Please design the axle for the twin front castor of a small toy car. It passes through the castor's hub, which is 7.2 mm long with a 1.7 mm bore. On each side runs a free wheel with a hub 5.8 mm long and the same bore. The wheels must turn independently, with about 0.8 mm of end play in the whole stack. A plastic cap with a 1.45 mm bore, 3.5 mm deep, closes one end; the other end is yours.

At rest the pair carries 0.1 N. A child leaning on the bonnet can put 11 N on it before a stop takes over, acting at the treads, 8.1 mm either side of the middle. The car gets wet and is not dried. Quantity: 100,000 a year.

Wet use and a small diameter point to stainless wire. At 1.5 mm it leaves 0.2 mm of running room in the bores. With the 11 N shared evenly, each wheel takes 5.5 N, 4.5 mm outside the hub's end: 25 N mm on a section modulus of 0.33 mm³, or 75 MPa, which 304 carries easily.

Cold heading forms a head 2.6 mm across and 0.6 mm high on the wire, so one end needs no separate piece. The head is wider than the 1.7 mm wheel bore and retains the wheel.

The length under the head is 23.1 mm: 18.8 mm of hubs, 0.8 mm of play and 3.5 mm in the cap. The cap bottoms on the tip, so the play comes from the length and not from how hard someone presses. The last 3 mm are knurled to hold the cap, and the tip is chamfered to start it.

The part in CadQuery (millimetres):

```python
"""Castor axle."""

import cadquery as cq

AXLE_D = 1.5
AXLE_PLAY = 0.2
AXLE_HEAD = (2.6, 0.6)
WHEEL_HUB = 5.8
FRONT_Y = 3.8
CAP_BORE = 3.5
CASTOR_AXLE_LONG = 2 * (FRONT_Y + WHEEL_HUB + AXLE_PLAY) + CAP_BORE


def headed_profile(long):
    """(radius, z) of a headed wire, from its tip; z = 0 is under the head. The knurl at the tip is drawn plain"""
    r, (d, high) = AXLE_D / 2, AXLE_HEAD
    return [(0, -long), (r - 0.15, -long), (r, 0.3 - long), (r, 0), (d / 2, 0), (d / 2, high - 0.2), (d / 2 - 0.2, high), (0, high)]


long = CASTOR_AXLE_LONG

result = cq.Workplane("XZ").polyline(headed_profile(long)).close().revolve(360, (0, 0), (0, 1))
```
